A 12 kg battery pack is lowered by hand into a robot's steel frame. Four of these, two on each side, find its place and stop it from sliding sideways.

- The pack is 250 mm wide and stands on 3 mm rubber mats on the steel floor plate.
- It must drop in easily, even when it arrives a few millimetres off.
- In shipping, a sideways knock of 3 g presses on two of them: 12 x 9.81 x 3 / 2 = 177 N each.
- There are 43 mm between the pack's side and the frame's web.
- Yearly need: 800.

This is a stop and a lead-in, nothing more, so I use flat bar, 40 x 6 mm in S235, sawn to 24 mm height and welded to the floor.

One end is mitred at 45 degrees across the full thickness. With the 2 mm gap beside the pack, that slope catches a pack up to 8 mm off and lets it slide down. Below it 18 mm of upright face remain. The pack starts 3 mm up on its mats, so it bears on 15 mm of that face.

Set 2 mm from the pack, the guide leaves room for welding tolerance and paint. With the knock at the top of the upright face, bending at the foot is 177 N x 18 mm / 240 mm³ = 13 MPa. The 40 mm width gives a long weld and spreads the push on the pack's case.

The saw makes both cuts, so there is no milling and no tool.

The model, in build123d:

```python
"""Battery guide."""

import math
from build123d import *

GUIDE = (6, 40, 24)
GUIDE_LEAD = 45


def outline(corners):
    """A polygon; a third number rounds that corner."""
    if sum(a[0] * b[1] - b[0] * a[1] for a, b in zip(corners, corners[1:] + corners[:1])) < 0:
        corners = corners[::-1]
    points, edges, ends = [Vector(*c[:2]) for c in corners], [], []
    for before, here, after, corner in zip(points[-1:] + points[:-1], points, points[1:] + points[:1], corners):
        u, v, radius = (before - here).normalized(), (after - here).normalized(), sum(corner[2:])
        leg = radius / math.tan(math.radians(u.get_angle(v) / 2))
        ends.append((here + u * leg, here + v * leg))
        if radius:
            edges.append(Edge.make_tangent_arc(ends[-1][0], -u, ends[-1][1]))
    edges += [Edge.make_line(a[1], b[0]) for a, b in zip(ends, ends[1:] + ends[:1])]
    face = Face(Wire.combine(edges)[0])
    return Sketch([face if face.normal_at().Z > 0 else -face])


thick, wide, high = GUIDE
with BuildPart() as guide:
    with BuildSketch(Plane.XZ):
        add(outline([(0, 0), (thick, 0), (thick, high), (0, high - thick * math.tan(math.radians(GUIDE_LEAD)))]))
    extrude(amount=wide / 2, both=True)

result = guide.part
```
